Inside a robot's wrist, a belt pulley must drive a mitre gear through this shaft. All positions lie along its axis, from the point where it crosses the mating gear's axis.

- Pulley: 62 to 82, bore 19 mm, 6 mm key. Its own M6 set screw keeps it from sliding off.
- Lip seal for a 25 mm shaft: 50.5 to 57.5. It keeps the gears' grease off the belt.
- Ball bearing 20 × 42 × 12: 35 to 47.
- Mitre gear: 17 to 35, bore 14 mm, 5 mm key.
- Ball bearing 10 × 22 × 6: −30 to −24.
- The mating gear's end screw comes within 11.75 mm of this shaft's axis.
- The gear, its bearings and a loose spacer go on from the −30 end.
- Peak torque 7.6 N m, up to 5,000 rpm.
- 400 a year.

The gear sits between the two bearings, so the shaft runs on past the crossing point. There it is only 10 mm thick, which leaves room for a spacer round it beside the mating gear's screw.

The diameters step down from a 25 mm collar to 20, 14 and 10 mm. Both bearings, the gear and the spacer go on from the thin end, and one M5 screw in that end clamps small bearing, spacer, gear and large bearing against the collar. The 14 and 20 mm seats meet at 35.5, just inside the bearing, so the gear's hub presses on the bearing ring and not on the step.

The collar runs from 47 to 62 and is also the seal's track, so it is induction-hardened and ground. The 19 mm pulley seat lies beyond it.

The seal goes on over the pulley seat. With only a 0.5 mm chamfer at 45°, the collar's edge at 62 would still be 24 mm across, and could fold or cut the lip and so let grease onto the belt. That edge is therefore a smooth 20° lead-in from 25 down to 22.5 mm, 3.4 mm long; it ends 1.1 mm clear of the seal. The pulley's key goes in after the seal, or its corners scrape the lip.

At the gear's key seat a core of 11 mm remains, twisted with 16 × 7,600 / (π × 11³) = 29 MPa. Heat-treated 42CrMo4 bar carries that easily and takes the local hardening. It is turned, and all seats are ground.

CAD program (build123d, mm):

```python
"""Cross shaft."""

import math
from types import SimpleNamespace as Sizes
from typing import NamedTuple
from build123d import *

WAYS = {"+X": Vector(1, 0, 0), "-X": Vector(-1, 0, 0), "+Y": Vector(0, 1, 0), "-Y": Vector(0, -1, 0), "+Z": Vector(0, 0, 1), "-Z": Vector(0, 0, -1)}
PITCH = {3: 0.5, 4: 0.7, 5: 0.8, 6: 1, 8: 1.25, 10: 1.5, 12: 1.75, 16: 2, 20: 2.5}  # ISO 261 coarse
EDGE = 0.5  # chamfer of turned edges
PLAY = 0.04  # comes off a spigot that slips into its H7 bore
PRESS = 0.012  # k5: a shaft in its bearing's inner ring; outer rings slip into H7 bores, against shoulders
DOWN = (Align.CENTER, Align.CENTER, Align.MAX)


class Holes(NamedTuple):
    """Like holes: their mouths, and the way that these look. kind: through, blind, tap, tap through, ream, ream through or bore. sink: a counterbore.

    turn: not used for this shaft."""
    at: list
    way: str
    d: float
    depth: float
    kind: str = "through"
    sink: tuple = (0, 0)
    turn: float = 0


class Seat(NamedTuple):
    """A milled seat, round (size: its diameter) or oblong (length, width, corner radius). It is cleared `over` its mouth too: depth 0 is a face."""
    at: list
    way: str
    size: float | tuple
    depth: float
    lead: float = 0
    over: float = 0


def face(at, way):
    return Plane(origin=at, x_dir={"X": (0, 1, 0), "Y": (1, 0, 0), "Z": (1, 0, 0)}.get(way[1]), z_dir=WAYS[way])


def polar(r, angle):
    return r * math.cos(math.radians(angle)), r * math.sin(math.radians(angle))


def ring(at, way, circle, count, start=0):
    """Points on a bolt circle: so many at even steps, or at a list of angles."""
    angles = [start + 360 * k / count for k in range(count)] if isinstance(count, int) else count
    return [face(at, way).from_local_coords(polar(circle / 2, a)) for a in angles]


J1 = Sizes(outer=340, circle=316, count=18, seat=110, flange=22, body=292, core=268, carrier=280, low=60, floor=140, top=166, rim=224, bolt_circle=250,
           module=1.5, teeth=40, centre_teeth=64, pins=64, crank=36, gears=(142, 154), dowel=(316, 180, 8), out_dowel=(256, 292, 8),
           drain=(120, 92), seals=(80, 104),  # sizes of another unit, not used for this shaft
           torque=2000, name="hollow cycloidal reducer, 2000 N m, with angular-contact main bearings for 8800 N m of tilt and oil seal", grams=(9000, 35000, 900))
J1.crank_r = J1.module * (J1.teeth + J1.centre_teeth) / 2
SHAFT_SEAL = (25, 42, 7)  # DIN 3760: it keeps the mitre gears' grease off the belt
MITRE = Sizes(module=2, teeth=20, bore=14, hub=30, front=17, back=35)  # from the cone's apex
KEYWAYS = {14: (5, 9.3), 19: (6, 12.3), 35: (10, 20.8), 52: (6, 28.8)}  # DIN 6885: width, reach from the axis
MITRE_SEAT = (MITRE.bore - PLAY, MITRE.front + 0.5, MITRE.back + 0.5)
TAIL_BEARING = (-30, -24)
CROSS_SHAFT = Sizes(outer=[(10 + PRESS / 2, TAIL_BEARING[0] + 0.5, MITRE_SEAT[1]), MITRE_SEAT, (20 + PRESS, MITRE_SEAT[2], 47), (SHAFT_SEAL[0], 47, 62),
                           (19 - PLAY, 62, 82)], inner=[])
# The collar's edge at the pulley is a smooth lead-in: the seal's lip slides up it, before the pulley's key goes in
LEAD_END, LEAD_SLOPE = 22.5, math.tan(math.radians(20))
SEAL_LEAD = [(LEAD_END / 2 - LEAD_SLOPE, 63), (LEAD_END / 2 + 2, 63), (LEAD_END / 2 + 2, 62 - 2 / LEAD_SLOPE)]  # what comes off, as (radius, z)
MITRE_KEY, PULLEY_KEY = (5, 12, 4, 27), (6, 14, 6, 72)  # width, length, floor from the axis, middle
SHAFT_END_TAP = Holes([(0, 0, MITRE_SEAT[1])], "-Z", 5, 10, "tap")
MITRE_KEY_SEAT, PULLEY_KEY_SEAT = (Seat([(floor + 4, 0, z)], "+X", (w, length, w / 2), 4) for w, length, floor, z in (MITRE_KEY, PULLEY_KEY))
TAIL_TAP = SHAFT_END_TAP._replace(at=[(0, 0, CROSS_SHAFT.outer[0][1])])
CROSS_SHAFT_CUTS = [MITRE_KEY_SEAT, PULLEY_KEY_SEAT, TAIL_TAP]
WAYS["drain"] = Vector(polar(1, J1.drain[0]))
SKIRT_PORTS = {"pinion": (124, 50), "wheel": (62, 84)}  # not used for this shaft
WAYS.update({name: Vector(polar(1, angle)) for name, (angle, _) in SKIRT_PORTS.items()})
WAYS["eye"] = ring((0, 0, 0), "-Y", 2, [120])[0]
WAYS["inlet"], WAYS["vent"] = ring((0, 0, 0), "-Y", 2, [101, 210])  # nor are these


def revolved(profile, at=(0, 0, 0), way="+Z", arc=360):
    """A profile of (radius, height) turned about the way through at; a third number rounds that corner."""
    plane = face(at, way)
    with BuildPart() as part:
        with BuildSketch(Plane(origin=at, x_dir=plane.x_dir, z_dir=-plane.y_dir)) as outline:
            with BuildLine():
                Polyline(*[p[:2] for p in profile], close=True)
            make_face()
            for r, z, radius in (p for p in profile if len(p) == 3):
                fillet(outline.vertices().sort_by_distance((r, z))[0], radius)
        revolve(axis=Axis(at, plane.z_dir), revolution_arc=arc)
    return part.part


def rod(d, z0, z1, at=(0, 0, 0), way="+Z", bore=0):
    return revolved([(bore / 2, z0), (d / 2, z0), (d / 2, z1), (bore / 2, z1)], at, way)


def slab(size, z0, z1, at=(0, 0, 0), way="+Z", draft=0):
    """An oblong (length, width, corner radius) drawn from z0 to z1 along the way; with draft it narrows from z0 on."""
    length, width, corner = size
    with BuildPart() as part:
        with BuildSketch(face(at, way).offset(z0)):
            RectangleRounded(length, width, corner) if corner else Rectangle(length, width)
        extrude(amount=z1 - z0, taper=draft)
    return part.part


def brick(xs, ys, zs):
    return slab((xs[1] - xs[0], ys[1] - ys[0], 0), *zs, at=(sum(xs) / 2, sum(ys) / 2, 0))


def drilled_depth(holes):
    """How deep the drill goes at its full diameter."""
    return holes.depth + (3 * PITCH[holes.d] if holes.kind == "tap" else 0)


def core_drill(holes):
    """The drill that goes before a tap or a reamer."""
    return round(holes.d - PITCH[holes.d] + 0.01, 1) if "tap" in holes.kind else holes.d - 0.1 if "ream" in holes.kind else holes.d


def cutter(cut):
    """What one hole or seat takes away, its mouth at the origin."""
    with BuildPart() as tool:
        if isinstance(cut, Holes):
            with Locations((0, 0, 1)):
                Cylinder(cut.d / 2, cut.depth + 1, align=DOWN)
                if cut.sink[0]:
                    Cylinder(cut.sink[0] / 2, cut.sink[1] + 1, align=DOWN)
            if cut.kind == "tap":
                Cylinder(core_drill(cut) / 2, drilled_depth(cut), align=DOWN)
        else:
            with BuildSketch(Plane.XY.offset(-cut.depth)):
                if not isinstance(cut.size, tuple):
                    Circle(cut.size / 2)
                elif 2 * cut.size[2] == min(cut.size[:2]):
                    SlotOverall(max(cut.size[:2]), min(cut.size[:2]), rotation=90 * (cut.size[1] > cut.size[0]))
                else:
                    RectangleRounded(*cut.size) if cut.size[2] else Rectangle(*cut.size[:2])
            extrude(amount=cut.depth + cut.over)
            if cut.lead:
                Cone(cut.size / 2, cut.size / 2 + cut.lead, cut.lead, align=DOWN)
    return tool.part


def machine(cuts):
    """Takes seats and holes out of the part that is being built."""
    for cut in cuts:
        tool = cutter(cut)
        with Locations(*[face(p, cut.way) for p in cut.at]):
            add(tool, mode=Mode.SUBTRACT)


def contour(steps, side):
    """Steps of a turned piece as (radius, z), each standing edge chamfered. side: 1 outside, -1 in a bore."""
    points = []
    for k, (d, z0, z1) in enumerate(steps):
        r = d / 2
        before, after = (not 0 <= j < len(steps) or side * (d - steps[j][0]) > 3 * EDGE for j in (k - 1, k + 1))
        points += [(r - side * EDGE, z0), (r, z0 + EDGE)] if before else [(r, z0)]
        points += [(r, z1 - EDGE), (r - side * EDGE, z1)] if after else [(r, z1)]
    return points


def gear_outline(module, teeth):
    """Involute teeth of 20 degrees, one of them on +x, thinned for backlash."""
    pitch = module * teeth / 2
    base, tip, root = pitch * math.cos(math.radians(20)), pitch + module, pitch - 1.25 * module
    involute = lambda r: math.tan(a := math.acos(min(base / r, 1))) - a
    half = lambda r: math.degrees((math.pi * module / 2 - backlash(module)) / (2 * pitch) + involute(pitch) - involute(r))
    low = max(base, root)
    middle = (low + tip) / 2
    edges, step = [], 360 / teeth
    for a in (step * k for k in range(teeth)):
        for s in (-1, 1):
            edges.append(Edge.make_three_point_arc(*[polar(r, a + s * half(r)) for r in (low, middle, tip)]))
            if low > root:
                edges.append(Edge.make_line(polar(root, a + s * half(low)), polar(low, a + s * half(low))))
        edges.append(Edge.make_line(polar(tip, a - half(tip)), polar(tip, a + half(tip))))
        edges.append(Edge.make_line(polar(root, a + half(low)), polar(root, a + step - half(low))))
    with BuildSketch() as outline:
        add(Face(Wire(edges)))
    return outline.sketch


def backlash(module):
    return 0.06 * module


def keyway(bore, z0, z1):
    width, reach = KEYWAYS[bore]
    return brick((0, reach), (-width / 2, width / 2), (z0, z1))


piece = CROSS_SHAFT
cuts = CROSS_SHAFT_CUTS

outer = contour(piece.outer, 1)
inner = contour(piece.inner, -1) or [(0, outer[0][1]), (0, outer[-1][1])]
with BuildPart() as part:
    add(revolved(outer + inner[::-1]))
    add(revolved(SEAL_LEAD), mode=Mode.SUBTRACT)
    machine(cuts)

result = part.part
```
